End cover for a hydraulic cylinder that balances a robot arm:

- Datum: cylinder axis and the face on which the cover seats.
- Cylinder head: bore 102 mm with its mouth at the datum face, free for 19 mm inward. Outside diameter 136 mm, ten M8 threads on a 119 mm circle.
- Rod: 40 mm, chromed, pulls out 370 mm at up to 0.34 m/s. The piston guides it at its inner end.
- Seals to house: rod seal 40 × 50 × 5, wiper 40 × 48 × 4, and an O-ring 97 × 3 with a back-up ring 1.4 mm thick.
- A rubber bellows with a 72 mm cuff is clamped on outside, with a 5 mm wide clip.
- Oil inside at up to 183 bar; scale and spray outside.
- Supply: 600 a year.

Every face is round about the rod, so the part is turned. I choose ductile iron: it is strong enough for the pressure, and its graphite tolerates a touch of the rod.

The pressure acts on the 102 mm bore less the rod: 6,915 mm² × 18.3 MPa = 127 kN, or 12.7 kN on each of the ten M8 screws. They pass through a 12 mm flange, 136 mm across like the head.

A 15 mm spigot centres the gland in the bore with 0.16 mm of play. Its groove leaves 2.5 mm to the bore, which squeezes the 3 mm O-ring. It is wide enough for the back-up ring on the air side, which keeps the O-ring from being pressed into that gap.

The rod bore is 40.3 mm. The rod seal sits inside the spigot, next to the oil. The wiper sits at the outer end, in a neck 72 mm across that stands 8 mm proud and carries the bellows' cuff and clip.

The gland also guides the rod. The piston holds only the inner end, and the cylinder hangs between the pins at its two ends, so its weight presses the rod on the gland at every stroke. On bare iron that is more than a touch, and wears the bore, the chrome and the seal. So the 17 mm between rod seal and wiper have a groove 45 mm across and 9.7 mm wide, for a PTFE-bronze guide strip 2.5 mm thick. The rest of the rod bore clears the rod by 0.15 mm all round, so that only the strip carries it.

The gland gives the bellows no air. With folds 48 to 96 mm across, it draws in about 1.1 litres as the rod pulls out 370 mm, and without a vent it is sucked on to the rod. I therefore ask the bellows' designer for three screened 6 mm vents on its underside. At 0.34 m/s the bellows draws 1 litre a second, which passes their 85 mm² at 12 m/s and loses only a few millibar.

The part in FreeCAD (millimetres):

```python
"""Gland."""

import math

import FreeCAD as App
import Part
from FreeCAD import Vector

PILOT_PLAY = 0.16


def polar(radius, angle, centre=(0, 0)):
    return centre[0] + radius * math.cos(math.radians(angle)), centre[1] + radius * math.sin(math.radians(angle))


def ring(radius, count, first=0):
    return [polar(radius, first + 360 * k / count) for k in range(count)]


def box(u0, u1, v0, v1):
    """The corners of a rectangle."""
    return [(u0, v0), (u1, v0), (u1, v1), (u0, v1)]


CLEARANCE = {3: 3.4, 4: 4.5, 6: 6.6, 8: 9, 10: 11, 12: 13.5, 14: 15.5, 16: 17.5, 24: 25}

ROD_D = 40
NECK_R = 68
JACKET_D = 102
GLAND_T, GLAND_SPIGOT, GLAND_END, CUFF_R = 12, 15, 20, 36
GLAND_BOLTS = ring(59.5, 10, 18)
BOLT_SIZE = 8


def turned(profile):
    """Revolves a profile (radius, height) about the Z axis."""
    points = [Vector(r, 0, z) for r, z in profile]
    face = Part.Face(Part.makePolygon(points + points[:1]))
    return face.revolve(Vector(0, 0, 0), Vector(0, 0, 1), 360)


def broken(profile, size=0.5):
    """A turned profile (anticlockwise) with every outer corner chamfered."""
    out = []
    for k, p in enumerate(profile):
        a, b = (Vector(*q, 0) - Vector(*p, 0) for q in (profile[k - 1], profile[(k + 1) % len(profile)]))
        outer = b.cross(a).z > 0.99 * a.Length * b.Length and min(a.Length, b.Length) > 2.2 * size
        out += [(p[0] + w.x * size / w.Length, p[1] + w.y * size / w.Length) for w in (a, b)] if outer else [p]
    return out


GLAND = broken([
    (ROD_D / 2 + 0.15, -GLAND_SPIGOT),
    ((JACKET_D - PILOT_PLAY) / 2, -GLAND_SPIGOT),
    ((JACKET_D - PILOT_PLAY) / 2, 0),
    (NECK_R, 0),
    (NECK_R, GLAND_T),
    (CUFF_R, GLAND_T),
    (CUFF_R, GLAND_END),
    (ROD_D / 2 + 0.15, GLAND_END),
], 1)  # the iron clears the rod, which only the guide strip carries
BACKUP_T = 1.4  # a back-up ring on the air side keeps the O-ring out of the spigot's gap
GLAND_GROOVES = [
    (48.5, JACKET_D / 2, -10, -5.85 + BACKUP_T),
    (25, ROD_D / 2, -9, -4),
    (24, ROD_D / 2, 13, 17),
    (22.5, ROD_D / 2, 0, 9.7),
]  # O-ring, rod seal, wiper, guide strip

gland = turned(GLAND)
for floor, top, low, high in GLAND_GROOVES:
    gland = gland.cut(turned(box(min(floor, top), max(floor, top), low, high)))

holes = [Part.makeCylinder(CLEARANCE[BOLT_SIZE] / 2, GLAND_T + 2, Vector(x, y, -1)) for x, y in GLAND_BOLTS]
gland = gland.cut(Part.makeCompound(holes))

result = gland
Part.show(result)
```
